- Where: inside the round plastic skirt of a mobile robot, at four places. It ties the skirt to the steel base plate.
- Datum: the plate's top face, on the robot's axis.
- Plate: 228 mm radius, 6.35 mm thick, with a 4.5 mm hole at 216.4 mm radius for each bracket.
- Skirt: 3 mm ABS. Its inside stands at 230.2 mm radius at the datum and leans in 1.5° toward the top. No fastener may show outside.
- Access: only from below once the skirt is on. Technicians lift it for service and must not lose loose parts.
- Load: 20 N in any direction. Harder pushes bring the skirt against the plate's edge.
- Free wall: 60 mm wide and 40 mm high at each place.
- 2,000 a year, indoors.

No fastener may show and the screw comes from below, so the bracket is bonded to the skirt and carries its own captive nut.

It is an L of 1.9 mm 5052-H32 aluminium, 20 mm wide, laser-cut with one bend. The leg is 26 mm high and leans in by 1.5°, so it follows the drafted wall. Across its 20 mm the round wall leaves a glue line of 0.1 to 0.3 mm. Above the bend's radius that leaves about 430 mm² of bond, and 20 N on it is 0.05 MPa.

The foot reaches 22 mm inward over the plate. Its 5.4 mm hole, 13.5 mm from the heel, takes an M4 clinch nut right over the plate's hole.

Lifted with 20 N at the heel, the foot bends at that hole: 20 × 13.5 = 270 N mm on 14.6 x 1.9² / 6 = 8.8 mm³, or 31 MPa. The sheet yields near 190.

The part in build123d (millimetres):

```python
"""Cover bracket. Bonded inside the base cover. Its heel is the origin, and its leg leans in with the wall."""

from math import radians, tan
from build123d import *

SHEET_T = 1.9
BEND_R = 2.5
CLINCH = {4: (7.9, 5.4), 5: (8.7, 6.4)}  # body, shank
COVER_DRAFT = 1.5
COVER_FOOT = 22
COVER_FOOT_H = 26
COVER_FOOT_HOLE = 13.5
LUG_W = 20


def folded(path, thickness=SHEET_T, radius=BEND_R):
    """The section of a bent sheet. The path gives the sharp corners of one skin, and the metal lies to its left."""
    points = [Vector(p) for p in path]
    lefts = [Vector(0, 0, 1).cross((b - a).normalized()) for a, b in zip(points, points[1:])]
    mitres = [lefts[0], *[(a + b) / (1 + a.dot(b)) for a, b in zip(lefts, lefts[1:])], lefts[-1]]
    other = [p + m * thickness for p, m in zip(points, mitres)]
    with BuildSketch() as section:
        with BuildLine():
            Polyline(*points, *other[::-1], close=True)
        make_face()
        for a, b, near, far in zip(lefts, lefts[1:], points[1:], other[1:]):
            outer, inner = (near, far) if a.cross(b).Z > 0 else (far, near)
            fillet(section.vertices().sort_by_distance(outer)[0], radius + thickness)
            fillet(section.vertices().sort_by_distance(inner)[0], radius)
    return section.sketch


top = (COVER_FOOT_H * tan(radians(COVER_DRAFT)), COVER_FOOT_H)
with BuildPart() as bracket:
    extrude(Plane.YZ * folded([top, (0, 0), (COVER_FOOT, 0)]), amount=LUG_W / 2, both=True)
    with Locations((0, COVER_FOOT_HOLE)):
        Cylinder(CLINCH[4][1] / 2, 2 * SHEET_T, mode=Mode.SUBTRACT)

result = bracket.part
```
